A robot vacuum's lithium pack goes in from below and needs a cover, flush with the robot's floor. 60,000 a year.

Origin: the pack's centre, x across, y rearward. The pack weighs 0.42 kg and its foot lies 2 mm above the robot's underside.
- The bay's opening is 77 x 71.8 mm.
- The plug's niche joins it in front, x -36.5 to -24.5, as far as y -47, and must be covered too.
- Four posts with 2.3 mm holes stand at x ±42, y -30.5 and 17.
- A round caster well, 41 mm across, is centred at (0, -58). Behind, the floor ends at y 40. Sideways there is room to x ±55.

Door sills can push up on it with the robot's whole weight, 36 N. It must not feed a fire from the cells. A service hand with a screwdriver removes it.

Next to lithium cells I want a flame-rated plastic that is also tough, so it is moulded PC-ABS of class V0.

The pack's foot leaves exactly 2 mm, and that becomes the thickness. Is it enough? Suppose 36 N presses on the middle and the pack gives no support. Over the 84 mm between the posts, with 72 mm of width, the stress is 36 x 84 / 4 / (72 x 2² / 6) = 16 MPa, well within the material. But with a modulus of 2500 MPa the plate would bend 36 x 84³ / (48 x 2500 x 72 x 2³ / 12) = 3.7 mm, and the pack lies right on it. So the pack does bear most of a sill's push; the steel cans of its cells take 36 N with ease.

The plate is 94 x 71.9 mm, wide enough to take in the posts. In front the caster well leaves no room for a longer plate, so only a tongue 15 mm wide runs on over the plug's niche, 1.5 mm past its end.

Four 3.2 mm holes pass the screws. Under a plain plate their heads would stand 2.4 mm proud, and a door sill could hook on one; countersinking would leave too little of a 2 mm plate. So each head sinks into a counterbore 6.2 mm wide and 2.5 mm deep, and ends 0.1 mm above the underside. A boss 8 mm across thickens the plate upward to 4 mm there, which leaves 1.5 mm under the head. It reaches 0.5 mm into the bay's opening; the pack is 74.5 mm wide, so 0.75 mm remain beside it, where a boss of 9 mm would leave 0.25 mm.

The bosses need room in the robot's floor. I ask its designer for a recess 8.8 mm wide and 2 mm deep at each post, open toward the bay, so that the posts end 2 mm higher, and for 2 mm more floor above each recess.

CAD program (FreeCAD, mm):

```python
"""Battery cover. The origin is the robot's middle on the ground: the pack's centre lies at y -78, the cover's underside at z 13."""

import math

import FreeCAD as App
import Part
from FreeCAD import Vector

DRAFT = 0.6
CLEAR = 3.2
SIDES = (1, -1)
Z_FLOOR = 13
BATTERY = (74.5, 70.5, 37.5)  # eight 18650 cells of 18.4 x 65.2 with their strips and sleeve, and the protection board across their ends
Y_BATTERY = -78
COVER_T = 2
HEAD_D, HEAD_DEPTH = 6.2, 2.5  # counterbores that sink the screws' heads, which are 2.4 high
BOSS, BOSS_T = 8, 4  # the plate is thicker round them; the robot's floor needs recesses for this
BATTERY_PLUG = (-30.5, -120.5)
NICHE_W = 12
Y_NICHE = -125
BOARD_SCREWS = [(s * 42, y) for y in (-108.5, -61) for s in SIDES]  # the battery cover's screws enter the same posts from below


def outline(points, r, z, inset=0.0):
    """A wire through counterclockwise points, with its corners rounded by r and then moved inwards by the inset."""
    points = [Vector(x, y, z) for x, y in points]
    arcs = []
    for i, p in enumerate(points):
        a = (points[i - 1] - p).normalize()
        b = (points[(i + 1) % len(points)] - p).normalize()
        centre = p + (a + b) * r
        convex = b.cross(a).z > 0
        radius = r - inset if convex else r + inset
        arcs.append((centre - b * radius, centre - (a + b).normalize() * radius, centre - a * radius))
    edges = []
    for i, (start, middle, end) in enumerate(arcs):
        edges.append(Part.Arc(start, middle, end).toShape())
        edges.append(Part.LineSegment(end, arcs[(i + 1) % len(arcs)][0]).toShape())
    return Part.Wire(edges)


def pads(d, at, z0, z1, draft=DRAFT):
    """Round pads from z0 up to z1, narrowing by the draft on the way."""
    height = z1 - z0
    top = d / 2 - height * math.tan(math.radians(draft))
    return [Part.makeCone(d / 2, top, height, Vector(x, y, z0)) for x, y in at]


def drill(d, at, z0, z1):
    return [Part.makeCylinder(d / 2, z1 - z0, Vector(x, y, z0)) for x, y in at]


def cover_outline(z, inset=0.0):
    """The battery's cover, with a tongue over the niche of its plug."""
    half, (front, rear) = BOARD_SCREWS[0][0] + 5, (Y_BATTERY + s * (BATTERY[1] / 2 + 0.7) for s in (-1, 1))
    x0, x1 = (BATTERY_PLUG[0] + s * (NICHE_W / 2 + 1.5) for s in (-1, 1))
    return outline([(half, front), (half, rear), (-half, rear), (-half, front), (x0, front), (x0, Y_NICHE - 1.5), (x1, Y_NICHE - 1.5), (x1, front)], 2, z, inset)


part = Part.makeLoft([cover_outline(Z_FLOOR, COVER_T * math.tan(math.radians(1))), cover_outline(Z_FLOOR + COVER_T)], True, True)
part = part.multiFuse(pads(BOSS, BOARD_SCREWS, Z_FLOOR + COVER_T, Z_FLOOR + BOSS_T)).removeSplitter()
for tool in pads(HEAD_D, BOARD_SCREWS, Z_FLOOR, Z_FLOOR + HEAD_DEPTH):
    part = part.cut(tool)
for tool in drill(CLEAR, BOARD_SCREWS, Z_FLOOR, Z_FLOOR + BOSS_T):
    part = part.cut(tool)

result = part.removeSplitter()
Part.show(result)
```
